Holds one end of a magnet pack that pulls 5.3 kN toward a ship's hull, 5 mm away. The glue alone must not hold it, and the part must not short the field.

Datum: wheel axle; y along travel, z up, x across.

- Pack: x ±64, end at y 66; below z -124.9 the end steps back to y 63.
- Steel plate above: underside z -106, end at y 93.5; 5.5 mm holes at x ±50, y 73 for M5.
- Stud heads 16 mm across under the plate at x ±35, y 82; an M8 screw end at x 57, y 82.
- Side sheets on x ±64.3, M3 at y 73, z -116.
- Wear sheet below: inside radius 145.8 about the axle, to 30° from the lowest line, and as a tongue between x ±22 to 36°; M4 at 32.5°, x ±12.
- Tyres roll at radius 152; stay inside that.

600 a year, in salt water and grit.

Aluminium doesn't shunt the field, and the stepped shape with an arc beneath is quick to mill, so this is 6061 milled from bar, 128.6 mm wide.

The main feature is a ledge, 3 mm wide at z -125, under the pack's stepped end. A 0.1 mm bed of adhesive evens the contact. Half the pull on it is 2,650 / (128 x 2.7) = 8 MPa, and the ledge is still 4.8 mm thick at its root. From there the load climbs through two M5 screws into the steel plate. It hangs 8 mm inboard of them, so the part pries against the plate's end, and together they carry 2,650 x 28.8 / 20.5 = 3.7 kN. That is 1.9 kN each, which an M5 bears easily.

The underside follows the wear sheet's 145.8 mm radius, so a step in the hull meets the tyres first. Its outer corner, at y 98 and z -112, lies 149 mm from the axle. A lip rises 6 mm past the plate's end and shields the joint.

Holes of 18 mm let the stud heads pass, and one of 9 mm the screw's end. M3 threads in the flanks take the side sheets, so no thin wall has to be milled.

The model, in FreeCAD:

```python
"""Magnet can end. Hangs under an end of the yoke, and carries the magnet pack, the sides and the wear shoe; the origin lies on the axle."""

import FreeCAD as App
import Part
from FreeCAD import Vector
from math import asin, degrees

SIDES = (-1, 1)
PITCH = {3: 0.5, 4: 0.7, 5: 0.8, 6: 1, 8: 1.25, 10: 1.5, 12: 1.75}  # ISO metric coarse
CLEAR = {3: 3.4, 4: 4.5, 5: 5.5, 6: 6.6, 8: 9}
AXLE_Z = 152
STUD_X = 35
STUD_Y = 82
JACK_X = 57
CAN_Y = 98
CAN_LIP_Z = 40
CAN_ARC = 36
YOKE_Z = 46
YOKE_SEAT = 6
YOKE_Y = 93.5
YOKE_SCREW = (50, 73)
SHOE_R = AXLE_Z - 5
SHOE_T = 1.2
SHOE_SCREW = (12, 32.5)
SHOE_THREAD = 8.5
MAGNET = (128, 132)
MAGNET_PLAY = 0.3
CAN_SIDE_T, CAN_SCREW = 2.5, (73, 36)  # the can is two milled ends between two sides of sheet, one countersunk screw at each corner
LEDGE_W = 3
LEDGE_Z = 27
CAN_INSIDE = [size / 2 + MAGNET_PLAY for size in MAGNET]
CAN_R = SHOE_R - SHOE_T
DOWN = (0, 0, -1)


def drill(shape, points, way, d, depth):
    return shape.cut([Part.makeCylinder(d / 2, depth, Vector(*p), Vector(*way)) for p in points])


def tap(shape, points, way, d, depth, pitch=None):
    """A blind thread over its tap drill."""
    pitch = pitch or PITCH[d]
    shape = drill(shape, points, way, d, depth)
    return drill(shape, points, way, round(d - pitch + 0.01, 1), depth + 2 * pitch)


def slab(width, length, radius, z, height, centre=(0, 0)):
    box = Part.makeBox(width, length, height, Vector(centre[0] - width / 2, centre[1] - length / 2, z))
    return box.makeFillet(radius, [e for e in box.Edges if e.BoundBox.ZLength > height / 2])


JACKS, CAN_NOTCH = [(s * JACK_X, s * STUD_Y, 0) for s in SIDES], (30, 40, 2)


def below_axle(radius, angle, x=0):
    return App.Rotation(Vector(1, 0, 0), angle).multVec(Vector(x, 0, -radius))


def shoe_screws(radius):
    """Each screw's place at this radius, and its way toward the axle."""
    return [(below_axle(radius, s * SHOE_SCREW[1], k * SHOE_SCREW[0]), below_axle(-1, s * SHOE_SCREW[1])) for s in SIDES for k in SIDES]


CAN_TOP = YOKE_Z + YOKE_SEAT - AXLE_Z
CAN_LIP = CAN_LIP_Z - AXLE_Z
CAN_SCREWS = [(s * CAN_SCREW[0], CAN_SCREW[1] - AXLE_Z, CAN_SIDE_T) for s in SIDES]

(half, inside), seat, ledge = CAN_INSIDE, YOKE_Z - AXLE_Z, LEDGE_Z - AXLE_Z


def arch(*angles):
    """Points of the can's underside, on the end's -x face."""
    return [below_axle(CAN_R, angle, -half) for angle in angles]


start = degrees(asin((inside - LEDGE_W) / CAN_R))
low = arch(start, (start + CAN_ARC) / 2, CAN_ARC)
corners = [(CAN_Y, CAN_LIP), (CAN_Y, CAN_TOP), (YOKE_Y + 0.5, CAN_TOP), (YOKE_Y + 0.5, seat), (inside, seat), (inside, ledge), (inside - LEDGE_W, ledge)]
outline = Part.makePolygon([low[2]] + [Vector(-half, y, z) for y, z in corners] + [low[0]])
profile = Part.Wire([Part.Arc(*low).toShape()] + outline.Edges)
end = Part.Face(profile).extrude(Vector(2 * half, 0, 0))

for s in SIDES:
    end = end.cut(slab(CAN_NOTCH[1], 20, 7, -CAN_R, CAN_R + CAN_TOP, (s * CAN_NOTCH[0], CAN_Y + 10 - CAN_NOTCH[2])))
    end = drill(end, [(s * STUD_X, STUD_Y, 0)], DOWN, 18, CAN_R)
    end = tap(end, [(s * YOKE_SCREW[0], YOKE_SCREW[1], seat)], DOWN, 5, 13.5)
    end = tap(end, [(s * half, *CAN_SCREWS[1][:2])], (-s, 0, 0), 3, 6.5)
end = drill(end, JACKS[1:], DOWN, CLEAR[8], CAN_R)
# the shoe's threads start 1 mm outside the round underside
for point, way in shoe_screws(CAN_R + 1)[2:]:
    end = tap(end, [point], way, 4, SHOE_THREAD + 1)

result = end.removeSplitter()
Part.show(result)
```
